Finger and thumb turn a window wiper through 84° by this part, with up to 0.1 N m. The wiper's spindle is a plain round rod of 4 mm that stands 6.5 mm above a 9 mm spring washer; this part must grip the rod and keep the washer pressed. The washer rests on a hexagon bolt head 12.7 mm across flats. Wet gloves and splashes are normal, and the part must come off so that the wiper can be changed. One per machine makes 40 a year.

It is a small turned button of stainless 304, 14 mm across and 9 mm high, so that it stands up from the bolt head and fingers reach it. A 1 mm chamfer takes the sharp edge off the top, and polishing leaves the top easy to wipe. A smooth side is too slippery for wet gloves: at a friction of 0.1 to 0.2, turning 14 mm with 0.1 N m takes a pinch of 71 to 36 N, more than many fingers can keep up. So the side has a straight knurl below the chamfer, 44 ridges at 1 mm pitch with grooves 0.4 mm deep, and stays unpolished. The ridges press into the glove and push it round with their flanks; if that is worth a friction of 0.5, the pinch falls to 0.1 / (0.5 x 0.014) = 14 N.

The 4 mm hole is blind and 7 mm deep. The rod enters by 6.5 mm and does not touch the bottom, so the lower face can seat on the spring washer. An M3 set screw enters from the side, 3.5 mm above that face, near the middle of the gripped length. The wall there is 5 mm thick, and 4.6 mm under the knurl's grooves, so a 4 mm screw sits fully inside.

To carry 0.1 N m at the rod's 2 mm radius, the grip has to resist 50 N. On a plain rod that is all friction, half at the screw's tip and half at the wall opposite, so at a friction of 0.15 the screw must press with 50 / (2 x 0.15) = 170 N. Tightened to 0.5 N m, an M3 screw presses with about 800 N, so it holds. Loosening it frees the wiper.

The model, in FreeCAD:

```python
"""Wiper knob."""

import FreeCAD as App
import Part
from FreeCAD import Vector

ARM_D = 4
KNOB_D = 14
KNOB_H = 9
KNOB_GRIP = 6.5
KNOB_SCREW_AT = 3.5
KNURL_RIDGES = 44  # 1 mm pitch
KNURL_DEEP = 0.4
FORE = Vector(0, -1, 0)

knob = Part.makeCylinder(KNOB_D / 2, KNOB_H)
top_edges = [e for e in knob.Edges if e.CenterOfMass.z > KNOB_H - 0.01]
knob = knob.makeChamfer(1, top_edges)

# A straight knurl for wet gloves; the cylinder trims its ridges to narrow flats
knurl_radii = (KNOB_D / 2 + 0.1, KNOB_D / 2 - KNURL_DEEP)  # ridge, groove
corners = [App.Rotation(Vector(0, 0, 1), 180 * k / KNURL_RIDGES).multVec(Vector(knurl_radii[k % 2], 0, -1))
           for k in range(2 * KNURL_RIDGES)]
knurl = Part.Face(Part.makePolygon([*corners, corners[0]])).extrude(Vector(0, 0, KNOB_H + 2))
knob = knob.common(knurl)

bore = Part.makeCylinder(ARM_D / 2, KNOB_GRIP + 0.5)
# The screw hole runs from the knob's axis out through its front
screw_hole = Part.makeCylinder(3 / 2, KNOB_D / 2 + 1, Vector(0, 0, KNOB_SCREW_AT), FORE)
knob = knob.cut(bore).cut(screw_hole)

result = knob
Part.show(result)
```
